This is one pole of a robot's charging inlet: a docking station's spring contact presses on it from behind. Two per robot, 400 a year.

Datum: height above the ground, and the pole's own centre line.
- It stands on a vertical plastic face that runs from 150 to 230 high, free below.
- The face has 4.5 holes at 172 and 210 for through screws. A 9 mm hole at 191 lets a brass post with an M4 thread reach the pole's back; the lead hangs on that post.
- The station's contact lands at 160 high, up to 7 mm off in height and 10 sideways, and may arrive lower while it settles.
- 20 A at up to 55 V.
- A sensor's collar stands 14.5 from the centre line on one side.
- Outdoors, wiped by each docking; nothing may catch the spring contact.

Twenty amps through a bare, wiped face calls for copper. A strip 24 × 3 is laser-cut and bent once, so 400 a year need no tool. The width covers the 10 mm of sideways error and stays 2.5 clear of the sensor's collar.

The lowest screw head ends at 167.5 and the bend begins at 149.5, so the whole landing zone from 153 to 167 is plain copper. Below it the strip turns forward under the block, with an outer radius of 7.5. A contact that arrives low meets that curve and not a cut edge.

Three countersunk M4 holes keep the heads flush. The 3 mm thickness holds the 2.5 mm deep head. The middle screw clamps copper straight onto the brass post, so no plastic lies in the current's path. At a hole about 53 mm² remain: 20 / 53 = 0.4 A/mm².

The model, in CadQuery:

```python
"""Charge contact. z = 0 lies 150 above the ground, y = 0 on the pole's centre line; x points to the rear, and the plastic face stands at x = 56."""

import cadquery as cq

CHARGE_Z = 191
CHARGE_BLOCK = (56, 114, 46)
CHARGE_BLOCK_Z = (150, 230)
CONTACT_W = 24
CONTACT_T = 3
CONTACT_TOP = 218
CONTACT_FOOT = 26
CONTACT_SCREW_Z = (172, 210)
CLEAR = {3: 3.4, 4: 4.5, 5: 5.5, 6: 6.6, 8: 9}

x, low = CHARGE_BLOCK[0] + CONTACT_T, -CONTACT_T - 5
top = CONTACT_TOP - CHARGE_BLOCK_Z[0]
bend = 2.5 * CONTACT_T  # outer radius
screw = 4

contact = (
    cq.Workplane("XZ")
    .moveTo(x - CONTACT_FOOT, low)
    .lineTo(x - bend, low)
    .tangentArcPoint((x, low + bend), relative=False)
    .lineTo(x, top)
    .lineTo(x - CONTACT_T, top)
    .lineTo(x - CONTACT_T, low + bend)
    .tangentArcPoint((x - bend, low + CONTACT_T), relative=False)
    .lineTo(x - CONTACT_FOOT, low + CONTACT_T)
    .close()
    .extrude(CONTACT_W / 2, both=True)
)

# countersunk screw holes, from the rear
contact = (
    contact.copyWorkplane(cq.Workplane("YZ", origin=(x, 0, 0)))
    .pushPoints([(0, z - CHARGE_BLOCK_Z[0]) for z in (*CONTACT_SCREW_Z, CHARGE_Z)])
    .cskHole(CLEAR[screw], 2 * 1.12 * screw, 90)
)

result = contact
```
